- Carries two small limit switches inside a camera car's lifting mast, each adjustable in height.
- Heights run from the top face of the mast's foot; the mast is upright.
- The foot has an M6 thread, 12 mm deep, 38.6 mm from the mast's axis. A 3 mm nut locks the rod there.
- A guide is lowered over the rod's upper end. Its 6.2 mm hole starts at 567 mm. The surrounding tube ends at 597 mm.
- The switch holders have 6.1 mm bores and a set screw. They sit at 42 to 68 mm and at 538 to 564 mm.
- A nut flange of 25 mm radius travels along the mast's axis.
- The switches' faces stand 26 mm from that axis, 1 mm from the flange. They do not touch it; jolts reach 3 g.
- Some condensation.
- 60 a year.

One rod between foot and guide holds both switches and lets them slide to their settings, without holes through the mast's tube. It is 6 mm bar, which suits the holders' bores and the M6 thread.

The length is 617 mm: 10 mm in the foot and 607 mm above it. The top therefore stands 10 mm above the tube's end, so the fitter sees it enter the guide. Both ends have 0.5 mm chamfers. The lower 16 mm is threaded, for the foot and the lock nut.

Held at both ends over 567 mm, the rod bends about 0.3 mm under its own weight at 3 g sideways. The travelling flange is more than 10 mm from the rod, but only 1 mm from the switches. These sit near the supports, where the rod moves about 0.2 mm at most, the 0.1 mm of play in the guide included.

Stainless 304 bar resists condensation uncoated and only needs cutting, chamfering, threading and passivating.

The model, in build123d:

```python
"""Switch rod, upright. z = 0 is its lower end, 10 mm below the top face of the mast's foot.

FOOT_TO and FIXED_TO are the heights of that face and of the tube's end above the ground.
"""

from build123d import *

FOOT_TO = 310
FIXED_TO = 907
ROD_D = 6
LEAD_IN = 0.5
LOW = (Align.CENTER, Align.CENTER, Align.MIN)
SWITCH_ROD_L = FIXED_TO - FOOT_TO + 20

with BuildPart() as part:
    Cylinder(ROD_D / 2, SWITCH_ROD_L, align=LOW)
    chamfer(part.edges().filter_by(GeomType.CIRCLE), LEAD_IN)

result = part.part
```
